- Links shoulder and elbow of a welding robot, 1,500 a year.
- Datum: shoulder axis, in the plane of the shoulder reducer's output face; z toward the elbow, x forward. Bearings count from x toward z.
- Shoulder output: 150 mm across; eighteen M10 threads in three groups (bearings 45°, 165°, 285°), each at radius 62, ±9° and ±27°, and radius 41, ±14°; 8 mm dowel at radius 51, 45°; grease entry at radius 62, −15°.
- Elbow output: same plane, z 760; 108 mm across; nine M10 on an 80 mm circle; grease entry at its centre.
- The faces of the shoulder and elbow housings lie 8 mm behind that plane, on the reducers' side.
- Torque: 3000 N·m at the shoulder, 900 at the elbow.
- A 32 mm stop pin at radius 212, 87.5°, takes 20 kN.
- The elbow's own stop, a 63 mm buffer at radius 130 round the elbow axis, strikes the arm's edges: the front one near −47°, the back one near 200°.
- At each joint's zero a 6 mm gauge pin passes through the arm into the housing: at radius 122, 135°, from the shoulder axis, and at radius 88, 240°, from the elbow axis. An M5 screw earths the arm.
- A 48 mm cable sleeve runs from hub to hub; two clamps, M6 at 48 mm, hold a second cable outside.
- The shop's mill has well under a metre of travel; longer pieces go on a slower long table.

Stiffness decides here, so the arm is a hollow box in ductile iron, sand cast over one core. At the waist it is about 140 by 126 with 8 mm walls. Toward the elbow it thins to about 140 by 55, with a section modulus near 80 cm³. Even the full 3000 N·m would give only 3,000,000 / 80,000 = 38 MPa there.

The hubs are flat, about 50 thick, and the waist swells outward, so the sleeve can run inside it. Two windows in the outer face let it in and out, and two cast bars inside hold its ties. Two round openings in the inner face carry the core. The waist is set backward: when the arm leans over the work, its hollow front faces down and leaves room.

At 980 long it goes on the long table. Both seats, 5 deep, are cut in one clamping, so the axes stay parallel. Under the bolt heads 20 mm of iron remain. The stop pin has a bored seat 32 deep, in a boss that runs into the front wall.

The model, in CadQuery:

```python
"""Lower arm. The origin lies on the shoulder axis, 77 from the brief's datum plane on the reducers' side: both output faces are at y = -77, and the arm extends from there toward -y."""

import math
import cadquery as cq

LOWER_ARM = 760
CENTRE = (0, 0)
ARM_TOP = (0, LOWER_ARM)
STOCK = 3
DRAFT = 1.5
LEAD_IN = 0.8
PITCH = {3: 0.5, 4: 0.7, 5: 0.8, 6: 1, 8: 1.25, 10: 1.5, 12: 1.75, 16: 2}
CLEAR = {3: 3.4, 4: 4.5, 5: 5.5, 6: 6.6, 8: 9, 10: 11, 12: 13.5, 16: 18}
PLUG_D, PLUG_PITCH, PLUG_LENGTH = 10, 1, 8  # grease plugs, DIN 908 and DIN 906, M10 x 1


def polar(radius, angle, about=CENTRE):
    return about[0] + radius * math.cos(math.radians(angle)), about[1] + radius * math.sin(math.radians(angle))


def ring(count, circle, first=0, about=CENTRE):
    """Evenly spaced places on a bolt circle of that diameter."""
    return tuple(polar(circle / 2, first + 360 * k / count, about) for k in range(count))


def moved(places, to):
    return [(u + to[0], v + to[1]) for u, v in places]


SHOULDER_CARRIER_D, ELBOW_CARRIER_D = 150, 108
CARRIER_BOLT = 10
SHOULDER_CARRIER_HOLES = [polar(r, web + a) for web in (45, 165, 285) for r, a in ((62, -27), (62, -9), (62, 9), (62, 27), (41, -14), (41, 14))]
ELBOW_CARRIER_HOLES = ring(9, 80)
CARRIER_DOWEL = polar(51, 45)
CARRIER_DOWEL_D = 8
CARRIER_DOWEL_SEAT = 10
ARM_Y = -72
CARRIER_Y = -77
CLAMP_PITCH = 48
SHOULDER_STOP = (212, 87.5)  # radius, bearing
STOP_PIN_D = 32
STOP_PIN_SEAT = 32
STOP_BOSS_D = 54
SHOULDER_PIN = polar(*SHOULDER_STOP)
SHOULDER_ZERO = polar(122, 135)
ELBOW_ZERO = polar(88, 240)
ARM_PARTING, ARM_INNER_Y, ARM_WALL, ARM_HUB_R, ARM_TOP_R = -96, -76, 8, 130, 90
ARM = [(z, x0, x1, y0, ARM_INNER_Y) for z, x0, x1, y0 in (
    (-130, -130, 130, -122), (50, -122, 119, -122), (100, -117, 94, -122), (140, -117, 72, -130), (190, -119, 49, -168), (240, -120, 32, -200),
    (300, -122, 22, -202), (400, -124, 18, -202), (500, -124, 21, -200), (555, -119, 29, -170), (615, -99, 42, -131), (690, -91, 64, -121), (850, -90, 90, -120))]
ARM_ROOM = [(100, -117, 80, -122, ARM_INNER_Y), *ARM[3:11], (674, -92, 52, -122, ARM_INNER_Y)]
ARM_WINDOWS = [[(-36, 160, 33), (-44, 208, 33)], [(-48, 538, 33), (-38, 596, 33)]]
CLAMPS = [(-42, 262), (-48, 484)]
CLAMP_Y = -204
TIE_BAR_Y = (-135, -125)
TIE_Z = (284, 462)
CORE_WINDOW_D = 74
DISH_Y, BOLT_SEAT_Y, SHOULDER_DISH_D, ELBOW_DISH_D = -108, -97, 186, 128
SEAT_RELIEF_D = 56  # the carriers bear on a ring round their bolts
ARM_ZEROS = [SHOULDER_ZERO, (ELBOW_ZERO[0], LOWER_ARM + ELBOW_ZERO[1])]
ARM_EARTH_Y = TIE_BAR_Y[1] - 2  # on the lower tie bar
SHOULDER_INLET, ELBOW_INLET = polar(62, -15), ARM_TOP


def spun(profile, at=CENTRE):
    """The solid of a profile of (radius, y) turned about the Y axis through (x, z)."""
    return cq.Workplane("XY", origin=(at[0], 0, at[1])).polyline(profile).close().revolve(360, (0, 0), (0, 1))


def drum(at, d, y0, y1, draft):
    """A round pad from y0 to y1; it narrows by the draft."""
    far = d / 2 - abs(y1 - y0) * math.tan(math.radians(draft))
    return spun([(0, y0), (d / 2, y0), (far, y1), (0, y1)], at)


def slot(a, b, r, y0, y1, draft=0):
    """A slot between the centres a and b, each (x, z), from y0 to y1; it narrows by the draft."""
    plane = cq.Plane(origin=((a[0] + b[0]) / 2, y0, (a[1] + b[1]) / 2), xDir=(b[0] - a[0], 0, b[1] - a[1]), normal=(0, y1 - y0, 0))
    return cq.Workplane(plane).slot2D(math.dist(a, b) + 2 * r, 2 * r).extrude(abs(y1 - y0), taper=draft)


def holes(places, d, top, floor, kind="drill", pitch=None):
    """The cutters of holes along Y. kind: drill, fit (H7 with a lead-in), tap or ream."""
    out, r = math.copysign(1, top - floor), d / 2
    wall = [(r, top), (r, floor), (0, floor)]
    if kind == "fit":
        wall[:1] = [(r + LEAD_IN, top), (r, top - out * LEAD_IN)]
    if kind in ("tap", "ream"):
        pitch = pitch or PITCH[d]
        core, run_out = (r - pitch / 2, 2 * pitch) if kind == "tap" else (r - 0.1, 1)
        wall[2:] = [(core, floor), (core, floor - out * run_out), (0, floor - out * (run_out + core * math.tan(math.radians(20))))]
    return cq.Workplane("XY").newObject([spun([(0, top), *wall], p).val() for p in places])


def section(z, x0, x1, y0, y1, slope, n=5):
    """The outline across Z at z: x0 to x1 wide at the parting, y0 to y1 deep. n: 2 an ellipse, 3 full, 6 nearly square. Both halves lean in from the parting by slope, the draft."""
    x, half, edges = (x0 + x1) / 2, (x1 - x0) / 2, []
    for high in (y1 - ARM_PARTING, y0 - ARM_PARTING):
        lean = min(slope * abs(high), 0.6 * half)
        turns = [k * math.pi / 400 for k in range(401)]
        rise = [abs(math.sin(t)) ** (2 / n) if 0 < k < 400 else 0 for k, t in enumerate(turns)]
        fine = [cq.Vector(x + (half - lean * r) * math.copysign(abs(math.cos(t)) ** (2 / n), math.cos(t)), ARM_PARTING + high * r, z) for t, r in zip(turns, rise)]
        run = [0]
        for a, b in zip(fine, fine[1:]):
            run.append(run[-1] + (b - a).Length)
        points = [fine[0]]
        for k in range(1, 12):
            s = run[-1] * k / 12
            i = max(j for j, length in enumerate(run) if length <= s)
            points.append(fine[i] + (fine[i + 1] - fine[i]) * ((s - run[i]) / (run[i + 1] - run[i])))
        points.append(fine[-1])
        ways = [cq.Vector(-lean, way * high, 0).normalized() * (run[-1] / 12) for way in (1, -1)]
        edges.append(cq.Edge.makeSpline(points, ways, parameters=list(range(13)), scale=False))
    return cq.Wire.assembleEdges(edges)


def rounded(s, depth, how):
    """Rows that close the end s over depth: a barrel "z" (which narrows at its tip, for draft), or "flat" with an edge of that radius."""
    z, x0, x1, y0, y1 = s
    x, out = (x0 + x1) / 2, []
    for f in (0.12, 0.2, 0.3, 0.4, 0.5, 0.6, 0.7, 0.8, 0.87, 0.93, 0.97, 0.99, 1):
        fx, fy = {"z": (f, 1 - (1 - f) ** 4 * 1.3), "flat": (1, 1)}[how]
        edge = abs(depth) * (1 - f) * (how == "flat")
        out.append((z + depth * (1 - math.sqrt(1 - f * f)), x + (x0 - x) * fx + edge, x + (x1 - x) * fx - edge,
                    ARM_PARTING + (y0 - ARM_PARTING) * fy + edge, ARM_PARTING + (y1 - ARM_PARTING) * fy - edge))
    return out


def even(rows):
    """Rows at even steps, on curves that pass through the given ones and never overshoot them: a loft through uneven sections bulges."""
    steps = [math.hypot(b[0] - a[0], max(abs(v - u) for u, v in zip(a[1:], b[1:]))) for a, b in zip(rows, rows[1:])]
    rates = [[(v - u) / h for u, v in zip(a, b)] for a, b, h in zip(rows, rows[1:], steps)]
    slopes = [rates[0], *([2 * p * q / (p + q) if p * q > 0 else 0 for p, q in zip(a, b)] for a, b in zip(rates, rates[1:])), rates[-1]]
    out, count = [], min(max(round(sum(steps) / 15), 20), 40)
    for i in range(count):
        s, k = i * sum(steps) / (count - 1), 0
        while k < len(steps) - 1 and s > steps[k]:
            s, k = s - steps[k], k + 1
        t, h = s / steps[k], steps[k]
        out.append([(1 + 2 * t) * (1 - t) ** 2 * a + t * (1 - t) ** 2 * h * p + t * t * (3 - 2 * t) * b + t * t * (t - 1) * h * q
                    for a, b, p, q in zip(rows[k], rows[k + 1], slopes[k], slopes[k + 1])])
    return out


def laid(rows, wall, start, end):
    if wall:
        slope = lambda k, i: (rows[min(k + 1, len(rows) - 1)][i] - rows[max(k - 1, 0)][i]) / (rows[min(k + 1, len(rows) - 1)][0] - rows[max(k - 1, 0)][0])
        rows = [(r[0], *(r[i] + wall * math.hypot(1, slope(k, i)) * (1 if i % 2 else -1) for i in range(1, 5))) for k, r in enumerate(rows)]
    for way, how in ((1, start), (-1, end)):
        first, rest = (rows[0], rows[1:]) if way > 0 else (rows[-1], rows[-2::-1])
        first = (first[0] + way * wall, *first[1:])
        rows = (rounded(first, way * max(how[0] - wall, 1), how[1]) + rest)[::way]
    return even(rows)


def body(rows, start, end, wall=0.0):
    """A smooth solid along Z through rows (z, x0, x1, y0, y1).
    start, end: (depth, "z" or "flat") closes that end inside the first or last z, round or with an edge radius, and the next row lies further in than depth.
    With wall: the room inside."""
    rows = laid(rows, wall, start, end)
    near = [(rows[max(k - 1, 0)], rows[min(k + 1, len(rows) - 1)]) for k in range(len(rows))]
    steep = [min(math.hypot(1, max(abs(b[1] - a[1]), abs(b[2] - a[2])) / (b[0] - a[0])), 4) for a, b in near]
    return cq.Workplane(obj=cq.Solid.makeLoft([section(*r, math.tan(math.radians(DRAFT)) * s) for r, s in zip(rows, steep)]))


def lower_arm_skin():
    skin = body(ARM, start=(ARM_HUB_R, "z"), end=(ARM_TOP_R, "z"))
    for at, d, dish in ((CENTRE, 2 * ARM_HUB_R - 24, SHOULDER_DISH_D), (ARM_TOP, 2 * ARM_TOP_R - 16, ELBOW_DISH_D)):
        skin = skin.union(drum(at, d, ARM_PARTING, ARM_Y + STOCK, 3))
        skin = skin.cut(drum(at, dish + 14, DISH_Y - 24, DISH_Y, 25).faces(">Y").edges().fillet(8))
    skin = skin.union(drum(SHOULDER_PIN, STOP_BOSS_D + 2, ARM_PARTING, ARM_Y + STOCK, 3))
    for at, (u, v) in ((CENTRE, SHOULDER_ZERO), (ARM_TOP, ELBOW_ZERO)):
        skin = skin.union(slot(*moved([(u, v), (0.85 * u, 0.85 * v)], at), 7, ARM_PARTING, ARM_Y + STOCK, DRAFT))
    clamp_pad = cq.Sketch().rect(72, 30).vertices().fillet(6)
    for u, v in CLAMPS:
        skin = skin.union(cq.Workplane("XZ", origin=(u, CLAMP_Y + 12, v)).placeSketch(clamp_pad).extrude(14, taper=5))
    return skin


def lower_arm_core():
    core = body(ARM_ROOM, start=(14, "flat"), end=(14, "flat"), wall=ARM_WALL)
    # The windows: two for the harness in the outer face, two that carry the core in the inner.
    for (a, b), at in zip(ARM_WINDOWS, CLAMPS):
        core = core.union(slot(a[:2], b[:2], a[2] + 1, DISH_Y, CLAMP_Y - 16, DRAFT))
        core = core.union(drum(at, CORE_WINDOW_D, ARM_PARTING - 2, ARM_Y + 30, 2))
    boss = slot(SHOULDER_PIN, polar(40, 0, SHOULDER_PIN), STOP_BOSS_D / 2, ARM_Y, TIE_BAR_Y[1])
    core = core.cut(boss.faces("<Y").edges().fillet(6))  # the stop pin's boss runs into the front wall
    for (x, z), tie in zip(CLAMPS, TIE_Z):  # bars, each with a finger that the harness is tied to
        bar = cq.Workplane("YZ", origin=(-140, sum(TIE_BAR_Y) / 2, z)).rect(TIE_BAR_Y[1] - TIE_BAR_Y[0], 16).extrude(200).edges("|X").fillet(4)
        core = core.cut(bar)
        core = core.cut(slot((x, z), (x, tie + (tie - z) / 4), 9, TIE_BAR_Y[0] + 0.5, TIE_BAR_Y[1] - 0.5))
    return core


def plug_holes(at, top, seat, through):
    return [holes([at], 16, top, seat), holes([at], PLUG_D - PLUG_PITCH, seat, through),
            holes([at], PLUG_D, seat, seat + PLUG_LENGTH + 2, "tap", PLUG_PITCH)]


def stop_pin_seat(at, face):
    return [holes([at], STOP_BOSS_D + 4, face + STOCK + 1, face), holes([at], STOP_PIN_D, face, face - STOP_PIN_SEAT, "fit"),
            holes([at], 8, face - STOP_PIN_SEAT, face - STOP_PIN_SEAT - 16, "tap")]


def make_lower_arm():
    arm = lower_arm_skin().cut(lower_arm_core())
    cuts = []
    for at, r, carrier_d, carrier_holes, zero in (
            (CENTRE, ARM_HUB_R, SHOULDER_CARRIER_D, SHOULDER_CARRIER_HOLES, ARM_ZEROS[0]),
            (ARM_TOP, ARM_TOP_R, ELBOW_CARRIER_D, ELBOW_CARRIER_HOLES, ARM_ZEROS[1])):
        cuts += [
            holes([at], 2 * r + 16, ARM_Y + STOCK + 1, ARM_Y),
            holes([at], carrier_d, ARM_Y, CARRIER_Y, "fit"),
            holes([at], SEAT_RELIEF_D, CARRIER_Y + 0.2, CARRIER_Y - 0.6),
            holes(moved(carrier_holes, at), CLEAR[CARRIER_BOLT], CARRIER_Y, BOLT_SEAT_Y - 1),
            holes([zero], 6, ARM_Y, ARM_Y - 50, "ream"),
            holes(moved(carrier_holes, at), 17, DISH_Y - 2, BOLT_SEAT_Y)]
    cuts += [
        holes([CARRIER_DOWEL], CARRIER_DOWEL_D, CARRIER_Y, CARRIER_Y - CARRIER_DOWEL_SEAT, "ream"),
        *stop_pin_seat(SHOULDER_PIN, ARM_Y),
        holes(CLAMPS[:1], 22, TIE_BAR_Y[1], ARM_EARTH_Y),
        holes(CLAMPS[:1], 5, ARM_EARTH_Y, ARM_EARTH_Y - 11, "tap"),
        *plug_holes(SHOULDER_INLET, DISH_Y - 1, DISH_Y + 2, CARRIER_Y + 1),
        *plug_holes(ELBOW_INLET, DISH_Y - 1, DISH_Y + 2, CARRIER_Y + 1)]
    for cut in cuts:
        arm = arm.cut(cut, clean=False)
    arm = arm.cut(cq.Workplane("XZ", origin=(0, CLAMP_Y, 0)).pushPoints(CLAMPS).rect(80, 36).extrude(3))
    for at in CLAMPS:
        arm = arm.cut(holes(ring(2, CLAMP_PITCH, 0, at), 6, CLAMP_Y, CLAMP_Y + 16, "tap"), clean=False)
    return arm


result = make_lower_arm()
```
